A robot's base turns half a turn each way and must stop 1° beyond. A dog on the turret, a 29.9 mm round on a 155 mm radius, throws a loose lever against one of two buffers. You're designing that lever.

Its pivot is a fixed post of 19.9 mm, 229 mm from the base axis, with 25.5 mm of height between floor and washer. An oiled bronze bush, 24 mm outside and 25 long, gets pressed into your part. Each buffer's flat end lies 16 mm from the pivot axis, at 15.3° to the line toward the base axis, and its middle is 52 mm along from the pivot. The lever should swing 21° each way. The base's column begins 91 mm from the pivot.

At peak torque the dog pushes with 13 kN, 67 mm out, and the buffer answers with 17 kN. A crash may bring an estimated 33 kN at the buffer. We need 300 a year.

Two circles joined by their tangents give the whole outline: a hub of 32 mm, and a nose of 16 mm centred 80 mm out. The hub's radius matches the buffers' 16 mm. The taper turns each flank by 5.7°, so it lies flat on the buffer at 15.3 + 5.7 = 21°. The tip reaches 88 mm and clears the column by 3.

The lever is symmetrical, so it works the same both ways and can't be fitted upside down. It is 25 mm thick, which leaves 0.5 mm of float on the post. A plain 24 mm bore takes the bush and leaves 4 mm round it.

Bending is worst at the buffer: 13 kN × 15 mm is about 200 Nm on a section 21.7 wide and 25 high, or roughly 100 MPa. I choose 42CrMo4 to leave room for the crash load, and mill it from square bar, since outline and bore are simple cuts.

The part in OpenSCAD (millimetres):

```openscad
// Stop rocker.

$fn = 96;

EDGE = 0.5;
ROCKER_NOSE = 80;
ROCKER_WIDE = 16;
ROCKER_HUB = 32;
ROCKER_HIGH = 25;
ROCKER_BUSH_D = 24;
eps = 0.01;

// Circles along X, joined by their tangents.
module oval(circles) {
    hull()
        for (c = circles)
            translate([c[0], 0])
                circle(r = c[1]);
}

// A through bore from z = 0 up to high, its upper edge chamfered.
module bore_cut(d, high) {
    translate([0, 0, -1])
        cylinder(d = d, h = high + 2);
    translate([0, 0, high - EDGE])
        cylinder(r1 = d / 2, r2 = d / 2 + EDGE + eps, h = EDGE + eps);
}

difference() {
    linear_extrude(ROCKER_HIGH)
        oval([[0, ROCKER_HUB / 2], [ROCKER_NOSE, ROCKER_WIDE / 2]]);
    bore_cut(ROCKER_BUSH_D, ROCKER_HIGH);
}
```
